This is the half of a toy dog's left ear that faces the head. Datum: the ear's seam plane, x down from the pivot axis, y aft, mm.

The outer half has this rim: y −5 to 12.5 at x −10.5, −13 to 24 at x 13, −18.5 to 22.5 at x 48, −12 to 13 at x 66, ending at x 69.5. It is 11.8 deep at most, with 1.8 walls, and has blind holes of 2.5 at (16, 5) and (53, 4).

The ear hangs on a pivot disc, 21 across. Its face is 5.1 from the seam on the head's side and tilted by 5°, so that the ear leans in toward the cheek. Two pegs of 2.4, 2 long, stand on it and enter at about (4.2, −3.9) and (−3.5, 3.9).

The cheek comes within 4.8 of the seam near x 25. A child pulls outward with 30 N at x 45. We need 100,000 a year.

The cheek leaves only 4.8 mm, so this half is shallow: its depth is a third of the outer half's, 3.9 mm at most. It is moulded in ABS with 1.8 mm walls, to the outer half's rim.

Round the pivot axis a boss rises to meet the disc, 5.1 mm from the seam and tilted by 5°. The ear therefore leans in while the disc stays square to its axis. The two holes for the disc's pegs are 2.7 mm wide, because they are drawn square to the seam and the pegs enter at a slant.

A pull of 30 N at x 45 bends the ear about the boss, and a shell this shallow is weak there. Two ribs, 1.5 mm thick, run from behind the boss down to x 42. They stand 5.5 mm past the seam, into the outer half's hollow, where there is height to spare.

Two 2.4 mm pegs enter the outer half's holes and align the rims for cementing.

The model, in CadQuery:

```python
"""Left ear inner."""

import math
import cadquery as cq

DRAFT = 1
WALL = 1.8                                  # legs, head, ears, tail
PEG_D = 2.4                                 # locating pegs


def polar(at, radius, degrees):
    return at[0] + radius * math.cos(math.radians(degrees)), at[1] + radius * math.sin(math.radians(degrees))


EAR = [(-11.5, 1, 7, 2.5, 2), (-10.5, -5, 12.5, 6, 2.1), (-7, -10, 17.5, 9.5, 2.2), (1, -13, 22, 11.5, 2.3),
       (13, -13, 24, 11.8, 2.4), (30, -14.5, 24, 11.5, 2.4), (48, -18.5, 22.5, 11.5, 2.4), (58.5, -18, 19.5, 10.5, 2.3),
       (66, -12, 13, 7.5, 2.2), (68.8, -7, 7, 4.5, 2.1), (69.5, -2.5, 3, 2.4, 2)]      # down, front, back, thickness, fullness
EAR_Y, EAR_LEAN, EAR_BACK = 47, 5, 0.33     # the seam's distance from the dog's middle (EAR_BOSS_Y counts from there too), its lean inward, and the inner half's share of the thickness
EAR_BOSS_R, EAR_BOSS_Y, EAR_KEYS = 10.5, (39.6, 41.9), (-5.5, 5.5)
EAR_PEGS = [(16, 5), (53, 4)]
EAR_RIBS, EAR_RIB_X, EAR_RIB_Z = [(0, -6), (7, 14)], (-3, 42), (2.5, -5.5)     # they spread the pivot's load: y at each end; foot and crest


def tan(degrees):
    return math.tan(math.radians(degrees))


def post(at, d, z0, z1, draft=DRAFT):
    """A boss or a core pin: d across at z0, narrowing toward z1 (widening, with a negative draft)."""
    h = abs(z1 - z0)
    return cq.Solid.makeCone(d / 2, d / 2 - h * tan(draft), h, cq.Vector(*at, z0), cq.Vector(0, 0, z1 - z0))


def section(x, y0, y1, z1, n, mid, slope, rake):
    """The half outline across X at x: y0 to y1 wide at height mid, up to z1 high; n: 2 an ellipse, 3 full. Its sides lean in by slope, its plane by rake."""
    y, wide, high = (y0 + y1) / 2, (y1 - y0) / 2, z1 - mid
    lean = min(slope * abs(high), 0.6 * wide)
    turns = [k * math.pi / 200 for k in range(201)]
    rise = [abs(math.sin(t)) ** (2 / n) if 0 < k < 200 else 0 for k, t in enumerate(turns)]
    fine = [(x - rake * high * r, y + (wide - lean * r) * math.copysign(abs(math.cos(t)) ** (2 / n), math.cos(t)), mid + high * r)
            for t, r in zip(turns, rise)]
    run = [0]
    for a, b in zip(fine, fine[1:]):
        run.append(run[-1] + math.dist(a, b))
    points = [cq.Vector(fine[0])]
    for k in range(1, 12):
        s = run[-1] * k / 12
        i = sum(length <= s for length in run) - 1
        a, b = cq.Vector(fine[i]), cq.Vector(fine[i + 1])
        points.append(a + (b - a) * ((s - run[i]) / (run[i + 1] - run[i])))
    points.append(cq.Vector(fine[-1]))
    ways = [cq.Vector(-rake * way * high, -lean, way * high).normalized() * (run[-1] / 12) for way in (1, -1)]
    arch = cq.Edge.makeSpline(points, tangents=ways, parameters=list(range(13)), scale=False)
    return cq.Wire.assembleEdges([arch, cq.Edge.makeLine(points[-1], points[0])])


def even(rows, count):
    """Rows at even steps, on curves that pass through the given ones and never overshoot them."""
    steps = [math.hypot(b[0] - a[0], max(abs(v - u) for u, v in zip(a[1:5], b[1:5]))) for a, b in zip(rows, rows[1:])]
    rates = [[(v - u) / h for u, v in zip(a, b)] for a, b, h in zip(rows, rows[1:], steps)]
    slopes = [rates[0], *([2 * p * q / (p + q) if p * q > 0 else 0 for p, q in zip(a, b)] for a, b in zip(rates, rates[1:])), rates[-1]]
    out = []
    for i in range(count):
        s, k = i * sum(steps) / (count - 1), 0
        while k < len(steps) - 1 and s > steps[k]:
            s, k = s - steps[k], k + 1
        t, h = s / steps[k], steps[k]
        out.append([(1 + 2 * t) * (1 - t) ** 2 * a + t * (1 - t) ** 2 * h * p + t * t * (3 - 2 * t) * b + t * t * (t - 1) * h * q
                    for a, b, p, q in zip(rows[k], rows[k + 1], slopes[k], slopes[k + 1])])
    return out


def laid(rows, wall, count=24):
    """Even rows (x, y0, y1, z0, z1, n, mid) of the surface that lies wall inside the given one."""
    fine, sides = even(rows, 4 * count), []
    if not wall:
        return even(rows, count)
    for i in range(1, 5):
        line = []
        for k, r in enumerate(fine):
            a, b = fine[max(k - 1, 0)], fine[min(k + 1, len(fine) - 1)]
            slope, by = math.atan2(b[i] - a[i], b[0] - a[0]), wall if i % 2 else -wall
            x = r[0] - by * math.sin(slope)
            if not line or x > line[-1][0] + 1e-4:
                line.append((x, r[i] + by * math.cos(slope)))
        sides.append(line)
    x0, x1 = fine[0][0], fine[-1][0]
    start, end = max(x0 + wall, *(s[0][0] for s in sides)), min(x1 - wall, *(s[-1][0] for s in sides))
    out = []
    for r in fine:
        x, row = start + (r[0] - x0) * (end - start) / (x1 - x0), []
        for line in sides:
            k = min(max(sum(p[0] < x for p in line), 1), len(line) - 1)
            (xa, a), (xb, b) = line[k - 1], line[k]
            row.append(a + (b - a) * (x - xa) / (xb - xa))
        if row[1] - row[0] > 1 and row[3] - row[2] > 0.6:
            out.append((x, *row, *r[5:]))
    return even(out, count)


def body(rows, wall=0.0, count=24, draft=1.5):
    """A smooth half solid along X through the rows, or the one that lies wall inside it. It has draft toward +Z and reaches a little below its seam."""
    rows = laid(rows, wall, count)
    x0, x1 = rows[0][0], rows[-1][0]
    sections = []
    for k, r in enumerate(rows):
        a, b = rows[max(k - 1, 0)], rows[min(k + 1, len(rows) - 1)]
        steep = min(math.hypot(1, max(abs(b[1] - a[1]), abs(b[2] - a[2])) / (b[0] - a[0])), 4)
        slope, rake = tan(draft) * steep, tan(draft) * (2 * (r[0] - x0) / (x1 - x0) - 1)
        x, y0, y1, _, z1, n, mid = r
        sections.append(section(x, y0, y1, z1, n, mid - (0.5 + wall / 10), slope, rake))
    return cq.Solid.makeLoft(sections)


def flat_rows(rows, share=1.0):
    """Rows of (x, y0, y1, half thickness, fullness) about the seam plane Z = 0."""
    return [(x, y0, y1, -h * share, h * share, n, 0) for x, y0, y1, h, n in rows]


BELOW = cq.Workplane(origin=(0, 0, -100)).box(600, 600, 100, centered=(True, True, False))
EAR_TURN = -45                              # the line through the disc's two pegs, from x toward y

rows = flat_rows(EAR, EAR_BACK)
skin = body(rows, 1)
true = cq.Location((0, 0, 0), (0, 1, 0), EAR_LEAN)

boss = post((0, 0), 2 * EAR_BOSS_R - 1.6, EAR_Y - EAR_BOSS_Y[1], -0.6, -EAR_LEAN - 3).moved(true)
part = cq.Workplane(obj=body(rows)).union(boss).cut(cq.Workplane(obj=body(rows, WALL)))
for at in EAR_PEGS:
    part = part.union(cq.Workplane(obj=post(at, 4.8, 0, 20, -DRAFT)).intersect(cq.Workplane(obj=skin)))
part = part.cut(BELOW)

part = part.union(cq.Workplane(origin=(0, 0, -2.5)).pushPoints(EAR_PEGS).circle(PEG_D / 2).extrude(3.5))

x0, x1 = EAR_RIB_X
for y0, y1 in EAR_RIBS:
    rib = (
        cq.Workplane(origin=(0, 0, EAR_RIB_Z[0]))
        .polyline([(x0, y0 - 0.75), (x1, y1 - 0.75), (x1, y1 + 0.75), (x0, y0 + 0.75)])
        .close()
        .extrude(EAR_RIB_Z[1] - EAR_RIB_Z[0], taper=DRAFT)
    )
    part = part.union(rib)

keys = [(true * cq.Location((*polar((0, 0), x, EAR_TURN), EAR_Y - EAR_BOSS_Y[1] - 1))).toTuple()[0][:2] for x in EAR_KEYS]
part = part.cut(cq.Workplane().pushPoints(keys).circle((PEG_D + 0.3) / 2).extrude(10))

result = part.mirror("XY")
```
